Two flange bearings, one above and one below, carry the elbow pin of a handling arm. Their bolts have play, so something else must bring each bearing onto the axis of its plate.
- Plate: 12 mm thick, bored 56 mm, with 0.5 mm chamfers.
- Bearing housing: lies flat on the plate, and has a recess in its back, 93.7 mm across and 3.2 mm deep. It must bear on the plate, not on this part.
- A turning spacer of 44 mm diameter passes through the middle at the lower bearing; one kind of part must serve both places.
- The housing may stand 0.1 mm off the bore's axis at most.
- Side load on a bearing: up to about 12 kN.
- Quantity: 120 a year, in a dry hall.

A stepped ring links the two bores: a flange in the bearing's recess and a spigot in the plate. Both diameters are turned 0.05 mm under their seats, 93.65 and 55.95 mm, so the housing can stand off by 0.05 mm at most.

The flange is 3.0 mm thick in a recess of 3.2, which leaves the housing's face on the plate. The spigot is 10 mm long and ends inside the 12 mm plate. Even if the screws' grip failed, 12 kN on the flange's rim, 93.65 x 2.5 mm, would press it with only 51 MPa, and the longer spigot with less.

The bore is 45 mm, for 0.5 mm of air round the spacer. S355 hollow bar saves most of the drilling, and blackening hardly changes the fits.

The model, in CadQuery:

```python
"""Elbow centring ring."""

import cadquery as cq

LEAD_IN = 0.5
PILOT_PLAY = 0.05
FORK_HOLE = 56
UCF206 = dict(bore=30, side=108, bolts=83, hole=12, flange=14, boss=88, height=31, seal=70, ring=44, foot=2.1, top=40.2, balls=18, grub=6,
              recess=(93.7, 3.2))  # the centring recess in its back, as on FY 30
ELBOW_PILOT = dict(unit=UCF206, seat=FORK_HOLE, length=10, bore=45)


def pilot_sizes(pilot):
    """A centring ring's flange, its thickness, and its spigot."""
    recess, depth = pilot["unit"]["recess"]
    return recess - PILOT_PLAY, depth - 0.2, pilot["seat"] - PILOT_PLAY


pilot = ELBOW_PILOT

flange, t, spigot = pilot_sizes(pilot)
a, b, r, foot, c = pilot["bore"] / 2, spigot / 2, flange / 2, -pilot["length"], LEAD_IN

# Half of the ring's section, as (radius, z)
result = (
    cq.Workplane("XZ")
    .polyline([(a + c, foot), (b - c, foot), (b, foot + c), (b, 0), (r, 0), (r, t - c), (r - c, t),
               (a + c, t), (a, t - c), (a, foot + c)])
    .close()
    .revolve(360, (0, 0), (0, 1))
)
```
